The tool post on a support arm swivels freely, but users also want to lock it in set directions, no more than 60 degrees apart. Design the ring on the post that a spring plunger engages.

Datum is the underside of the post's socket head, on the swivel axis. The head is 25 mm in diameter and 37 mm high. An 18 mm tube rises from it. A cross-pin lies flush in the head at 20 mm height and should be covered so that it cannot work out. The tube ends in a wide loop, so the ring can only be put on from below, before the head.

The plunger's pin is 5 mm in diameter and points at the axis at 12 mm height. Its tip moves between radii of 15 and 21 mm. The plunger's holder begins at a radius of 22 mm.

Assume 50 N pushed sideways at 333 mm from the axis. One per arm, 120 a year.

The push gives 50 x 0.333 = 17 N m. The plunger's pin meets it at a radius of about 17.5 mm, so it presses with roughly 0.95 kN. Spread over the 5 mm that it reaches into its hole, this is 38 MPa, which 6061-T6 takes easily. The ring is turned and bored from bar, then anodised black.

At 40 mm outside it clears the plunger's holder by 2 mm and the drawn pin by 1 mm. The wall round the head is 7.5 mm, enough for threads.

Eight holes of 5.2 mm give steps of 45 degrees. They go through the wall to the head, which leaves 2.5 mm beyond the pin's tip for grit.

The ring is 40 mm high. Its 25 mm bore ends at 37 mm in a narrower neck of 18.1 mm, which rests on top of the head and sets the height of the holes. The plain bore covers the cross-pin. Two M6 set screws at 30 mm height, 90 degrees apart, push the ring to one side of the head and hold it by friction. Their grip needs a test at 17 N m.

CAD program (build123d, mm):

```python
"""Index collar."""

from build123d import *

POST_D = 18
SPIGOT_HEAD_D = 25
SPIGOT_HEAD_H = 37
POST_SOCKET_D = POST_D + 0.1
COLLAR_D, COLLAR_H, INDEX_Z, INDEX_HOLES, INDEX_PIN_D, COLLAR_SCREW_Z = 40, 40, 12, 8, 5, 30
INDEX_HOLE = INDEX_PIN_D + 0.2


def outline(*corners):
    """A polygon; a corner's third number is its radius."""
    with BuildSketch() as sketch:
        with BuildLine():
            Polyline([c[:2] for c in corners], close=True)
        make_face()
        for x, y, radius in (c for c in corners if len(c) > 2):
            fillet(sketch.vertices().sort_by_distance((x, y, 0))[0], radius)
    face = sketch.sketch.face()
    return face if face.normal_at().Z > 0 else -face


def turned(*profile):
    """A round piece about z from (radius, z) corners."""
    with BuildPart() as part:
        revolve(Plane.XZ * outline(*profile), Axis.Z)
    return part.part


COLLAR_SCREW_ANGLES = (-45, 45)


def collar_profile():
    """It sits on the spigot's head, and covers the post's pin."""
    bore, neck, r = SPIGOT_HEAD_D / 2, POST_SOCKET_D / 2, COLLAR_D / 2
    return [(bore + 0.5, 0), (r - 0.5, 0), (r, 0.5), (r, COLLAR_H - 1), (r - 1, COLLAR_H), (neck + 0.5, COLLAR_H), (neck, COLLAR_H - 0.5), (neck, SPIGOT_HEAD_H), (bore, SPIGOT_HEAD_H), (bore, 0.5)]


with BuildPart() as part:
    add(turned(*collar_profile()))
    with Locations(*[Rot(0, 0, 360 * k / INDEX_HOLES) * Pos(COLLAR_D / 2, 0, INDEX_Z) * Rot(0, 90, 0) for k in range(INDEX_HOLES)]):
        Hole(INDEX_HOLE / 2, COLLAR_D / 4)
    with Locations(*[Rot(0, 0, angle) * Pos(COLLAR_D / 2, 0, COLLAR_SCREW_Z) * Rot(0, 90, 0) for angle in COLLAR_SCREW_ANGLES]):
        Hole(6 / 2, COLLAR_D / 4)

result = part.part
```
